- Soft guard on top of a quadcopter. It takes upside-down landings and shields an aerial socket from the front.
- Datum: the flat deck it lies on is z 0; x forward and y left from the aircraft's centre, in mm.
- Two M3 screws pass through it into posts at (−40.19, ±5.78).
- The socket stands at (−32.3, 0): 6.35 barrel in a 6.5 hole, with a 10.5 washer that needs a flat seat. The guard may be 2.5 thick there.
- A camera opening in the deck begins at x 27.2.
- Height limit: 32.
- Loads at the highest point: 50 N down, 20 N sideways. It should fold and spring back.
- A 4.5 mm cable tie must pass across it, near x −20, and round the deck.
- Outdoor use, damp grass.
- 500 a year.

Folding and recovering calls for an elastomer, so the fin is TPU. I mould it, because an upright print would bend across its layers, where it splits most easily.

The shape is a blade that rises from a low nose to 24.4 mm at x −22.5, directly ahead of the socket. Its foot spreads to 25 mm, which steadies it against side knocks. Behind the blade a 1.5 mm tab takes both screws and the socket, and the blade's trailing edge starts where the 10.5 mm washer ends.

The thick foot is cored from below by a tapering hollow, which saves material and evens the cooling. The core also forms the tab's holes. A slide makes the tie tunnel, about 5.1 × 2.7 mm at its wide end, with 0.5° of draft so that it withdraws. The blade's tip overhangs its trailing edge by about 2.7 mm, which would catch a mould that opens upward, so a second slide, drawn rearward, forms the space behind the blade.

Only the tail is screwed down, so the nose may lift. Recovery from both loads is to be tested.

The part in FreeCAD (millimetres):

```python
"""Fin. Soft, so that it folds in a crash and springs back."""

import math
import FreeCAD as App
import Part
from FreeCAD import Vector

MOTOR_X, MOTOR_Y = 78, 74
REAR_WAY, REAR_ANGLE, REAR_REACH = -1, 61, 65  # toward +x or -x; arm to long axis; motor to press nut
CLAMP_PITCH = 13  # press nut to standoff, along the arm
M3_CLEAR = 3.2
TAB_EDGE = [(-40.5, 10, 3), (-44.6, 6, 3), (-40.6, 0, 4.5)]
ANTENNA_X, ANTENNA_D = -32.3, 6.5  # SMA bulkhead socket with the 11 mm barrel
ANTENNA_SEAT_D = 10.5  # the tab is flat under its washer and 8 mm nut
TAB_T = 1.5
FIN_NOSE = [(26.3, 0), (24, 4.4), (20, 7.5), (10, 10.8), (0, 12.1), (-6, 12.5)]
FIN_WAIST = [(-13, 10.8), (-20, 9.6), (-28, 9.2)]
FIN_ROWS = [  # x, then (y, z) of rim, knee, neck and crest, which steer each flank
    (27, (4, 0.8), (3, 1), (2, 1.2), (0.8, 1.3)),
    (22.5, (7, 0.9), (5, 1.8), (2.5, 3.3), (0.5, 4.2)),
    (18, (9, 1), (6.3, 2.4), (2.8, 4.7), (0.4, 6.3)),
    (13.5, (10.5, 1), (7.2, 2.6), (3, 5.6), (0.4, 7.9)),
    (9, (11.6, 1), (7.7, 2.8), (3.1, 6.3), (0.4, 9.2)),
    (4.5, (12.3, 1.1), (7.8, 3), (3.1, 6.8), (0.4, 10.3)),
    (0, (12.7, 1.2), (7.4, 3), (2.9, 7), (0.6, 11.4)),
    (-4.5, (13, 1.3), (6.3, 3), (2.4, 7), (1.1, 14)),
    (-9, (12.6, 1.4), (5, 3), (1.8, 7), (1.7, 17.3)),
    (-13.5, (11.5, 1.5), (4, 3), (1.4, 7), (2.1, 20.5)),
    (-18, (10.6, 1.6), (3.4, 2.8), (1.1, 7), (2.3, 23.4)),
    (-22.5, (10.2, 1.6), (3, 2.6), (0.8, 7), (2.2, 24.4)),
    (-27, (10.2, 1.6), (2.8, 2.4), (0.5, 7), (1.8, 23.9)),
    (-31.5, (10.2, 1.6), (2.8, 2.4), (0.4, 7), (1.2, 22)),
]
FIN_TRAILING = [(ANTENNA_X + ANTENNA_SEAT_D / 2, TAB_T), (-24.8, 3.6), (-23.6, 8), (-23.5, 13), (-24.6, 19), (-26.2, 22.6), (-26.2, 25)]  # x, z
FIN_HOLLOW = [(0, 4, 38, 15), (3, 1.5, 32, 8), (6, -3, 22, 3.5), (9, -9, 9, 1.5)]
TUNNEL_X, TUNNEL_Z, TUNNEL_W, TUNNEL_H = -19.5, 3.7, 5.2, 2.8  # for the owner's cable tie round the top plate
TUNNEL_DRAFT = 0.5


def on_frame(along):
    """A point of the rear left arm, in the frame's plan."""
    angle = math.radians(REAR_ANGLE)
    return REAR_WAY * (MOTOR_X + along * math.cos(angle)), MOTOR_Y + along * math.sin(angle)


def both_sides(*points):
    return [(x, side * y) for x, y in points for side in (1, -1)]


def post_points():
    return both_sides(on_frame(-REAR_REACH - CLAMP_PITCH))


def mirrored(corners):
    """The left half's corners, followed by the right half's."""
    return corners + [(x, -y, r) for x, y, r in reversed(corners) if abs(y) > 1e-6]


def rounded(corners):
    """The edges of a path through corners (x, y, radius), whose ends stay sharp."""
    points = [Vector(x, y, 0) for x, y, r in corners]
    edges, start = [], points[0]
    for i in range(1, len(corners) - 1):
        corner, radius = points[i], corners[i][2]
        back = (points[i - 1] - corner).normalize()
        ahead = (points[i + 1] - corner).normalize()
        half = back.getAngle(ahead) / 2
        setback = radius / math.tan(half)
        middle = corner + (back + ahead).normalize() * (radius / math.sin(half) - radius)
        arc_start, arc_end = corner + back * setback, corner + ahead * setback
        edges.append(Part.LineSegment(start, arc_start).toShape())
        edges.append(Part.Arc(arc_start, middle, arc_end).toShape())
        start = arc_end
    edges.append(Part.LineSegment(start, points[-1]).toShape())
    return edges


def spline(points):
    curve = Part.BSplineCurve()
    curve.interpolate(points)
    return curve.toShape()


def bezier(points):
    curve = Part.BezierCurve()
    curve.setPoles(points)
    return curve.toShape()


def fin_outline():
    nose = spline([Vector(x, -y, 0) for x, y in FIN_NOSE[:0:-1]] + [Vector(x, y, 0) for x, y in FIN_NOSE])
    waist = spline([Vector(x, y, 0) for x, y in [FIN_NOSE[-1], *FIN_WAIST]])
    tab = rounded(mirrored([(*FIN_WAIST[-1], 0), *TAB_EDGE]))
    other_waist = waist.mirror(Vector(0, 0, 0), Vector(0, 1, 0))
    return Part.Face(Part.Wire([nose, waist, *tab, other_waist]))


def fin_body():
    """The fin's outside: a lofted blade on a flat tab."""
    height, width, tail = FIN_TRAILING[-1][1], 4 * FIN_NOSE[-1][1], TAB_EDGE[1][0]
    bottom = -TAB_T  # blade and tab start below z = 0, where the outline trims them

    sections = []
    for x, rim, knee, neck, crest in FIN_ROWS:
        flank = [rim, knee, neck, crest, (0, crest[1])]
        left = bezier([Vector(x, y, z) for y, z in flank])
        right = bezier([Vector(x, -y, z) for y, z in reversed(flank)])
        base = Part.makePolygon([
            Vector(x, -rim[0], rim[1]),
            Vector(x, -rim[0], bottom),
            Vector(x, rim[0], bottom),
            Vector(x, rim[0], rim[1]),
        ])
        sections.append(Part.Wire([left, right, *base.Edges]))
    blade = Part.makeLoft(sections, True, False, False, 8)

    trailing = [Vector(x, -width / 2, z) for x, z in FIN_TRAILING]
    behind = Part.makePolygon([
        trailing[-1],
        Vector(tail, -width / 2, height),
        Vector(tail, -width / 2, TAB_T),
        trailing[0],
    ])
    behind = Part.Face(Part.Wire([spline(trailing), *behind.Edges])).extrude(Vector(0, width, 0))

    tab = Part.makeBox(FIN_TRAILING[1][0] - tail, width, TAB_T - bottom, Vector(tail, -width / 2, bottom))
    outline = fin_outline().extrude(Vector(0, 0, height))
    return blade.cut(behind).fuse(tab).common(outline).removeSplitter()


def fin_coring():
    """The hollow in the fin's underside, and the holes through its tab."""
    sections = [
        Part.Wire([Part.Ellipse(Vector(x, 0, z), length / 2, width / 2).toShape()])
        for z, x, length, width in FIN_HOLLOW
    ]
    hollow = Part.makeLoft(sections, True, False, False, 8)
    holes = [Part.makeCylinder(M3_CLEAR / 2, TAB_T, Vector(x, y, 0)) for x, y in post_points()]
    holes.append(Part.makeCylinder(ANTENNA_D / 2, TAB_T, Vector(ANTENNA_X, 0, 0)))
    return [hollow, *holes]


def fin_tunnel():
    """The way of the cable tie, which narrows from left to right."""
    reach = FIN_NOSE[-1][1]
    ends = []
    for y, inset in ((reach, 0), (-reach, 2 * reach * math.tan(math.radians(TUNNEL_DRAFT)))):
        x1, x2 = TUNNEL_X - TUNNEL_W / 2 + inset, TUNNEL_X + TUNNEL_W / 2 - inset
        z1, z2 = TUNNEL_Z + inset, TUNNEL_Z + TUNNEL_H - inset
        ends.append(Part.makePolygon([
            Vector(x1, y, z1), Vector(x2, y, z1), Vector(x2, y, z2), Vector(x1, y, z2), Vector(x1, y, z1),
        ]))
    return Part.makeLoft(ends, True, True)


result = fin_body()
for tool in [*fin_coring(), fin_tunnel()]:
    result = result.cut(tool)

Part.show(result)
```
